Please design the panel that closes the free end of our track cabinet. Heights are from the floor, y runs back from the cabinet's front.

The corner posts, 2 mm sheet, end at y 58 and y 209; the panel lies between them, flush with their outer faces. Behind it are the flanges of the cabinet's floor (z 45 to 75) and top (z 734 to 764), with 4.5 mm holes at y 80 and 187, z 56 and 745.

Two cable passages are centred at y 98 and 167, z 615, for plugs up to 30 x 90. When unused they are closed from inside by plates of 46 x 136 with M3 threads 35 x 124 apart. A snap-in pull for 2 mm sheet, body 76 x 32, sits at y 133.5, z 501.

No fastener of the panel itself may show. It gets wiped daily. We need 100 a year.

A flat sheet of DC01 steel, 2 mm thick: that makes it flush with the posts and suits the pull's snaps. At 100 a year it is laser cut, with no tool to pay for, and powder coated against daily wiping.

It measures 149 x 719, which leaves a 1 mm seam to each post and reaches over both flanges. Four 4 mm holes at the flanges' hole positions take flush M4 studs, pressed in from outside. Their heads vanish under the coat and the nuts go on inside.

The cable openings are 36 x 100 with 12 mm corners. They pass the plugs and still lie inside the cover plates, whose screws get 3.4 mm holes. A strip of 33 mm remains between the openings. The pull's cut-out is 0.4 larger than its body.

The part in FreeCAD (millimetres):

```python
"""End panel."""

import FreeCAD as App
import Part
from FreeCAD import Vector

FRAME = 2
SILL = 45
DECK_Z, DECK_T = 772, 8
FRAME_Z = DECK_Z - DECK_T
SEAM = 1
END_PANEL_Y = (58, 209)
BLANKS = ((29, 615), (98, 615), (167, 615), (236, 615), (236, 175))
BLANK_PITCH, BLANK_HOLE = (35, 124), (36, 100)
PULL, PULL_Z = (90, 46), 501
END_STUDS = [(y, z) for y in (80, 187) for z in (SILL + 11, FRAME_Z - 19)]
CLEAR = {3: 3.4, 4: 4.5, 5: 5.5, 6: 6.6, 8: 9, 10: 11, 12: 13}
X = Vector(1, 0, 0)


def around(size, middle=0):
    return middle - size / 2, middle + size / 2


def block(x, y, z, radius=0):
    """A box between the given limits; the radius rounds its edges along x."""
    box = Part.makeBox(x[1] - x[0], y[1] - y[0], z[1] - z[0], Vector(x[0], y[0], z[0]))
    if radius:
        box = box.makeFillet(radius, [e for e in box.Edges if e.BoundBox.XLength > (x[1] - x[0]) / 2])
    return box


def holes(points, diameter, depth):
    return [Part.makeCylinder(diameter / 2, depth, Vector(0, y, z), X) for y, z in points]


def pair(half):
    return -half, half


def blank_screws(y, z):
    return [(y + u, z + v) for u in pair(BLANK_PITCH[0] / 2) for v in pair(BLANK_PITCH[1] / 2)]


def blank_openings(places):
    """Cable openings with the screw holes of their plates, in sheet from 0 to FRAME along x."""
    cuts = []
    for y, z in places:
        cuts.append(block((0, FRAME), around(BLANK_HOLE[0], y), around(BLANK_HOLE[1], z), 12))
        cuts += holes(blank_screws(y, z), CLEAR[3], FRAME)
    return cuts


PULL_BODY = (PULL[0] - 14, PULL[1] - 14)

piece = block((0, FRAME), (END_PANEL_Y[0] + SEAM, END_PANEL_Y[1] - SEAM), (SILL, FRAME_Z))
cuts = blank_openings([p for p in BLANKS if END_PANEL_Y[0] < p[0] < END_PANEL_Y[1]])
cuts.append(block((0, FRAME), around(PULL_BODY[0] + 0.4, sum(END_PANEL_Y) / 2), around(PULL_BODY[1] + 0.4, PULL_Z), 3))
cuts += holes(END_STUDS, 4, FRAME)

result = piece.cut(cuts)
Part.show(result)
```
